Inside a robot's upper arm a 42 mm motor with a planetary gearbox drives the elbow by belt, and this part holds the gearbox in a round bore of 48.2 mm and must let the belt's centre distance be trimmed by 0.7 mm each way. From the gearbox's face as zero, there are a 22 mm pilot 2 high and four M3 threads on a 28 circle; the output shaft has a 16 mm socket from 4 to 26, tapers to a 10 mm neck at 29 and is 8 mm thick from 62 on, the bore's housing ends at 67, and the belt runs at 78, along the arm. Only one side of the housing can be reached, through slots at 35 and 51; the belt pulls with up to 209 N, the gearbox reacts with 3 N m, and two are needed a year.

Slots for the motor would need room beside it, and a round bore has none. Instead the cartridge is an eccentric: a 48 mm cylinder whose motor axis lies 4 mm off centre, square to the belt. Turning it by 12 degrees moves the motor 4 x sin 12 = 0.8 mm along the belt.

Two M4 screws through the housing's slots lock it, in inserts in its flank. They hold the gearbox's 3 N m and the belt's 209 N x 4 mm = 0.8 N m by friction.

The belt runs well beyond the gearbox, so the far end carries a 688 ball bearing, 11 mm from the belt's centre plane at its outer face. That takes most of the bending off the gearbox's own bearings.

The gearbox's four screws go in from the far end, down 6.2 mm wells that leave 8 mm under their heads. A 19 mm bore clears the turning socket.

It is printed in PETG, axis upright, and the bearing's seat is skimmed on the mill.

CAD program (CadQuery, mm):

```python
"""Drive cartridge. Its axis is y, with the gearbox's face at y = 21; z runs along the arm."""

import cadquery as cq

CLEAR = {2: 2.5, 3: 3.4, 4: 4.5, 5: 5.5}  # clearance holes
HEAD_ROOM = {2: 4.8, 3: 6.2, 4: 7.8, 5: 9.5}  # counterbores
INSERT_L = {3: 5, 4: 6, 5: 8}  # heat-set inserts, in holes of d + 1
SLIP = 0.2  # play on the diameter where a print slips on
PRESS = 0.08  # by which the bearing's seat is tight; a ledge stops the outer ring toward the gearbox, and only the press fit holds it toward the belt
LEAD_IN = 0.5
MOTOR_PILOT = 22
ECCENTRIC = 4
LINK_Y = (44, 88)
CARTRIDGE_BOLTS = 28
CARTRIDGE_D = 48
CARTRIDGE_Y = 21
CARTRIDGE_GRIP = 8
LOCK_Y = (56, 72)
ELBOW_BEARING = (16, 5)
SOCKET_D = 16
SOCKET_L = 22
SOCKET_AT = 25

length = LINK_Y[1] - CARTRIDGE_Y
gearbox_end = cq.Workplane("XZ", origin=(ECCENTRIC, CARTRIDGE_Y, 0))
belt_end = cq.Workplane("ZX", origin=(ECCENTRIC, LINK_Y[1], 0))
side = cq.Workplane("YZ", origin=(CARTRIDGE_D / 2, 0, 0))

cartridge = (
    cq.Workplane("ZX", origin=(0, CARTRIDGE_Y, 0))
    .circle(CARTRIDGE_D / 2)
    .extrude(length)
    .edges("%CIRCLE")
    .chamfer(LEAD_IN)
)

cartridge = (
    cartridge.copyWorkplane(gearbox_end)
    .moveTo(0, 0)
    .hole(MOTOR_PILOT + SLIP, 2.4)
    .faces("<Y")
    .edges(cq.selectors.RadiusNthSelector(0))
    .chamfer(LEAD_IN)
    .moveTo(0, 0)
    .hole(SOCKET_D + 3, SOCKET_AT + SOCKET_L + 2 - CARTRIDGE_Y)
    .moveTo(0, 0)
    .hole(ELBOW_BEARING[0] - 2.5, length)
)

cartridge = (
    cartridge.copyWorkplane(belt_end)
    .moveTo(0, 0)
    .hole(ELBOW_BEARING[0] - PRESS, ELBOW_BEARING[1])
    .faces(">Y")
    .edges(cq.selectors.RadiusNthSelector(0))
    .chamfer(LEAD_IN)
)

cartridge = (
    cartridge.copyWorkplane(belt_end)
    .polarArray(CARTRIDGE_BOLTS / 2, 45, 360, 4)
    .cboreHole(CLEAR[3], HEAD_ROOM[3], length - CARTRIDGE_GRIP, length)
)

cartridge = (
    cartridge.copyWorkplane(side)
    .pushPoints([(y, 0) for y in LOCK_Y])
    .hole(4 + 1, INSERT_L[4] + 3)
)

result = cartridge
```
